This part anchors the far end of an air bellows to a glove's fingertip.

- Datum: the middle of the bellows' last neck, on the cloth's outer face; x points to the fingertip.
- Bellows axis 14 mm up. The 11 mm neck ends at x = 2.2 mm. A plug's shoulder, also 11 mm, follows to x = 3.5, then its flange, 13.6 mm across and 1.3 mm thick.
- The bellows is fitted sideways, once this part is in place.
- Thrust up to 20 N toward the tip; under vacuum it pulls back with up to 13 N.
- Cloth 1.5 mm thick, with a slot for the shank, 4.2 mm along x and 12.2 mm across, its middle at x = 1. An elastic tape 20 mm wide is sewn beneath it; its round end, of 11.5 mm radius, reaches x = 8.5.
- Nothing hard may touch the finger.
- 150,000 a year.

The thrust acts high above the cloth: 20 N at about 14.75 mm is 0.3 N m, trying to tip the cap. A plain button would gape, so the sole runs 12 mm back from the neck as a tongue and is bonded on both faces with polyurethane cement. That asks for ABS, which the cement holds.

The sole is 19 × 14 mm, inside the tape's outline. With a radius of 2.5 mm, like the rear ones, its two front corners would come within 0.12 mm of the tape's round edge. A tape sewn slightly askew would then bare hard plastic to the finger, so these corners are rounded to 7 mm, which leaves 1.4 mm. The sole is 2.4 mm thick at the shank, where it bends most, and 1.1 mm at its ends. The shank is 4 × 12 mm, and a 2.3 mm floor carries the moment to it from the domed end.

One side is open for the bellows. The seat is 11.1 mm across behind lips 10.3 mm apart, so the neck snaps in. Jaws in front of the flange take the vacuum's pull and two ribs behind it take the thrust, with about 0.1 mm to spare each way where the mould's draft leaves least. The mould opens sideways; a pin from behind forms the round seat.

The part in build123d (millimetres):

```python
"""Tip cap."""

import math
from functools import cache
from build123d import *

CLOTH_T = 1.5                   # jersey-faced neoprene
NECK_L, NECK_D = 7, 11
NECK_CUT = 2.2                  # the tube is cut this far past the middle of its end necks
FLANGE_T = 1.3
AXIS_H = 14                     # the bellows' axis over the cloth
ARCH_W = 18                     # clips, collars and caps share one arch
SEAT_PLAY = 0.1
CAP_LIP = 0.35
END_WALL, ARCH_WALL = 1.2, 1
RIB_T, CAP_RIBS = 1.1, (-3, 3)  # the ribs at a flange; the two behind the tip plug lie over and under the axis
WINDOW_Z = (9.3, 18.7)          # in the far side of a collar or cap
COLLAR_L = 22
CAP_FACE, CAP_CROWN = [(8.8, -1), (9.5, 9), (5.8, 24)], 100     # the domed end: its profile, and how far behind the datum the axis lies that it is turned about
CAP_SHANK = (4, 12)
SHANK_R = 1.4
CAP_SOLE = (19, 14)
SOLE_T = 0.9
SOLE_R, SOLE_FRONT_R = 2.5, 7            # of its rear corners, and of its front ones, which keep inside the tape's round end
TONGUE_L, TONGUE_FLAT = 12, 4           # its length, and how far it runs before it falls away with the cloth
TONGUE_T, TONGUE_EDGE = 2.4, 1.1        # the sole's thickness at the shank and at both its ends
CAP_SHANK_X = 1
CAP_ROOF, CAP_EAVE = 21.5, 3.2          # a cap's ceiling, and how far toward its open side the roof ends in a land
CAP_FLOOR, CAP_FLOOR_END = 2.3, 6.8     # the floor carries the moment from the dome to the shank: its thickness, and where it meets the dome
DRAFT = 1


def arch(sole=0):
    with BuildSketch(Plane.YZ) as outline:
        with Locations((0, sole)):
            Rectangle(ARCH_W, AXIS_H - sole, align=(Align.CENTER, Align.MIN))
        fillet(outline.vertices().group_by(Axis.Y)[0], 0.8)
        with Locations((0, AXIS_H)):
            Circle(ARCH_W / 2)
    return outline.sketch


SEAT_D = NECK_D + SEAT_PLAY
CAP_GAP = NECK_D - 2 * CAP_LIP


def button_block(size, radius, low, high, pull):
    """A shank or sole with round corners from z = low to high, drafted both ways from the plane that its mould parts in."""
    length, width = size if pull == Plane.YZ else size[::-1]
    with BuildPart() as block:
        with BuildSketch(pull):
            Polygon(*upright_box(-width / 2, width / 2, low, high), align=None)
        extrude(amount=length / 2, both=True, taper=DRAFT / 2)
        with BuildSketch():
            RectangleRounded(size[0] + 0.2, size[1] + 0.2, radius)
        extrude(amount=2 * CLOTH_T, both=True, mode=Mode.INTERSECT)
    return block.part


SOLE_TOP = SOLE_T / 2 - CLOTH_T


@cache
def cap_sole(cover=0):
    """A cap's sole with its tongue, thickest at the shank; or, with a cover, the outside of the tape's pocket round it."""
    (length, width), toe = CAP_SOLE, CAP_SOLE[0] - TONGUE_L
    rear, front, top, low, edge = -TONGUE_L - cover, toe + cover, SOLE_TOP - cover / 2, SOLE_TOP - TONGUE_T - cover, TONGUE_EDGE + cover / 2
    with BuildPart() as sole:
        with BuildSketch(Plane.XZ):
            Polygon((rear, low), (CAP_SHANK_X, low), (front, top - edge), (front, top), (-TONGUE_FLAT, top), (rear, low + edge), align=None)
        extrude(amount=width / 2 + cover, both=True, taper=DRAFT / 2)
        with BuildSketch() as outline:
            with Locations((toe - length / 2, 0)):
                Rectangle(front - rear + 0.2, width + 2 * cover + 0.2)
            fillet(outline.vertices().group_by(Axis.X)[0], SOLE_R + cover)
            fillet(outline.vertices().group_by(Axis.X)[-1], SOLE_FRONT_R + cover)
        extrude(amount=2 * low, mode=Mode.INTERSECT)
    return sole.part


def side_slot(diameter, first, last):
    """A round-ended slot about the bellows' axis from x = first to last, open toward -y."""
    with BuildPart() as slot:
        with BuildSketch(Plane.YZ.offset(first)):
            half, flare = diameter / 2, ARCH_W * math.tan(math.radians(DRAFT))
            with Locations((0, AXIS_H)):
                Circle(diameter / 2)
                Polygon((0, half), (-ARCH_W, half + flare), (-ARCH_W, -half - flare), (0, -half), align=None)
        extrude(amount=last - first)
    return slot.part


def side_pocket(corners, radius=0):
    """A drafted pocket with these (x, z) corners, from the open side right through."""
    with BuildPart() as pocket:
        with BuildSketch(Plane.XZ.offset(ARCH_W / 2 + 1)) as outline:
            Polygon(*corners, align=None)
            if radius:
                fillet(outline.vertices(), radius)
        extrude(amount=-ARCH_W - 2, taper=DRAFT / 2)
    return pocket.part


def hood(rear, front, sole=0, lean=DRAFT):
    """The arch from x = rear to front, with draft on its foot and `lean` on its ends, for a mould that opens sideways."""
    with BuildPart() as block:
        extrude(arch(sole), amount=30, both=True)
        for corners, taper in ((upright_box(rear, front, -5, 30), lean), (upright_box(rear - 5, front + 5, sole, 30), DRAFT)):
            with BuildSketch(Plane.XZ):
                Polygon(*corners, align=None)
            extrude(amount=ARCH_W / 2 + 1, both=True, taper=taper, mode=Mode.INTERSECT)
    return block.part


@cache
def cap_outside():
    with BuildPart() as cap:
        with BuildSketch(Plane.XZ):
            with BuildLine():
                ThreePointArc(*CAP_FACE)
                Polyline(CAP_FACE[-1], (-10, CAP_FACE[-1][1]), (-10, CAP_FACE[0][1]), CAP_FACE[0])
            make_face()
        revolve(axis=Axis((-CAP_CROWN, 0, 0), (0, 0, 1)))
        add(hood(-END_WALL, 12), mode=Mode.INTERSECT)
        chamfer([e for e in cap.faces().sort_by(Axis.X)[-1].edges() if e.center().Z > 2], 0.7)
    return cap.part


def hood_room(corners):
    """The room in a cap or collar: a side pocket with these corners, under the arch's wall."""
    with BuildPart() as room:
        add(side_slot(ARCH_W - 2 * ARCH_WALL, -COLLAR_L - NECK_L, 12))
        with Locations((0, 0, AXIS_H)):
            Box(3 * COLLAR_L, ARCH_W - 2 * ARCH_WALL, AXIS_H, align=(Align.CENTER, Align.CENTER, Align.MAX))
            Box(3 * COLLAR_L, ARCH_W, AXIS_H, align=(Align.CENTER, Align.MAX, Align.MAX))
        add(side_pocket(corners), mode=Mode.INTERSECT)
    return room.part


def upright_box(first, last, low, high):
    return [(first, low), (last, low), (last, high), (first, high)]


def window(first, last):
    return side_pocket(upright_box(first, last, *WINDOW_Z), 1)


PULL_X = NECK_CUT + RIB_T                       # the face of the jaws that grip a plug's shoulder
FLANGE_X = PULL_X + 0.2
THRUST_X = FLANGE_X + FLANGE_T + 0.2            # and that of the ribs behind its flange


def jaw(x, root, tip):
    return [(x, root), (x, tip), (x + RIB_T, tip), (x + RIB_T, root)]


def flange_bay(far_side):
    """The room in a cap, with a jaw on the floor and one under the roof, which also keep the flange against vacuum. far_side: its other corners, upward."""
    floor = far_side[0][1]
    corners = [(0, floor), *jaw(NECK_CUT, floor, AXIS_H - CAP_GAP / 2), *far_side, *jaw(NECK_CUT, 23, AXIS_H + CAP_GAP / 2)[::-1], (0, 23)]
    return [hood_room(corners) & side_pocket(upright_box(-END_WALL, ARCH_W, 0, CAP_ROOF)), side_pocket(corners).split(Plane.XZ.offset(CAP_EAVE))]


def end_seat(way):
    """The round seat of an end neck and its plug's shoulder."""
    return Solid.make_cylinder(SEAT_D / 2, FLANGE_X + 2 * END_WALL, Plane((way * FLANGE_X, 0, AXIS_H), z_dir=(-way, 0, 0)))


ribs = [(x, AXIS_H + z + side * RIB_T / 2) for z in CAP_RIBS for x, side in ((7.5 - z / 5, -1), (THRUST_X, -1), (THRUST_X, 1), (7.3 - z / 5, 1))]
with BuildPart() as cap:
    add(cap_outside())
    add(flange_bay([(CAP_FLOOR_END, CAP_FLOOR), *ribs, (5, 23)]), mode=Mode.SUBTRACT)
    add([side_slot(CAP_GAP, -3, 1), end_seat(1), window(0.4, THRUST_X - 0.4)], mode=Mode.SUBTRACT)
    add(Pos(CAP_SHANK_X, 0) * button_block(CAP_SHANK, SHANK_R, -CLOTH_T, SOLE_T / 2, Plane.XZ))
    add(cap_sole())

result = cap.part
```
